Four hinged bolts hold down the lid of a wafer bonder while its press works. By hand, each is swung up into a slot in the lid's edge, or 90° outward to free the lid. Sizes run from the pivot's axis.

- Pivot: an 8 mm pin across a slot 12.4 mm wide, whose floor lies 10 mm below the axis.
- Lid: its top lies 55 mm up. The slot is 12 mm wide, and its closed end, 5 mm inward of the axis, stops the bolt upright.
- Knob: bronze, M10, with 26 mm of thread in a hole 28 mm deep. It is screwed down onto the lid.
- Rest: swung out, the bolt lies level on a buffer 5 mm below the axis. The buffer's flat head is 8 mm across, and its middle lies 11 mm outward of the axis.
- Load: the press's 4.4 kN, shared by four, so 1.1 kN of tension.
- Quantity: 100 a year.

This is an eye bolt in plain tension, and the M10 thread is its weakest section: 1,100 N / 58 mm² = 19 MPa. Beside the pin the eye still has about 76 mm², or 14 MPa.

The bolt ends 80 mm from the pivot. That puts 25 mm of it into the knob when the knob sits on the lid, 3 mm short of the hole's end, so the knob presses on the lid and not on the bolt. The thread is 30 mm long and begins 5 mm below the lid's top.

A 10 mm shank has 1 mm to spare on each side of the lid's slot. It stands upright against the slot's end and lies level on the buffer.

The eye is a 16 mm ball, milled to 12 mm. It turns 2 mm clear of the floor, with 0.2 mm on either side. The buffer sets the ball's size: its near edge is 7 mm out and 5 mm down, so 8.6 mm from the axis. The ball clears that by 0.6 mm, where an 18 mm one would foul it by 0.4 mm.

303 turns easily, and against a bronze knob its thread doesn't seize. The eye is milled and reamed after turning.

CAD program (CadQuery, mm):

```python
"""Swing bolt. The eye's axis is y."""

import cadquery as cq

PIVOT_D = 8
BOLT_D, BOLT_L, EYE_D, EYE_W = 10, 80, 16, 12  # the buffer's edge is 8.6 from the eye's axis

eye = cq.Workplane("XY").sphere(EYE_D / 2).intersect(
    cq.Workplane("XY").box(2 * EYE_D, EYE_W, 2 * EYE_D)
)
shank = cq.Workplane("XY").circle(BOLT_D / 2).extrude(BOLT_L).faces(">Z").edges().chamfer(1)
pivot = cq.Workplane("XZ").circle(PIVOT_D / 2).extrude(EYE_W, both=True)

bolt = eye.union(shank).cut(pivot)

result = bolt
```
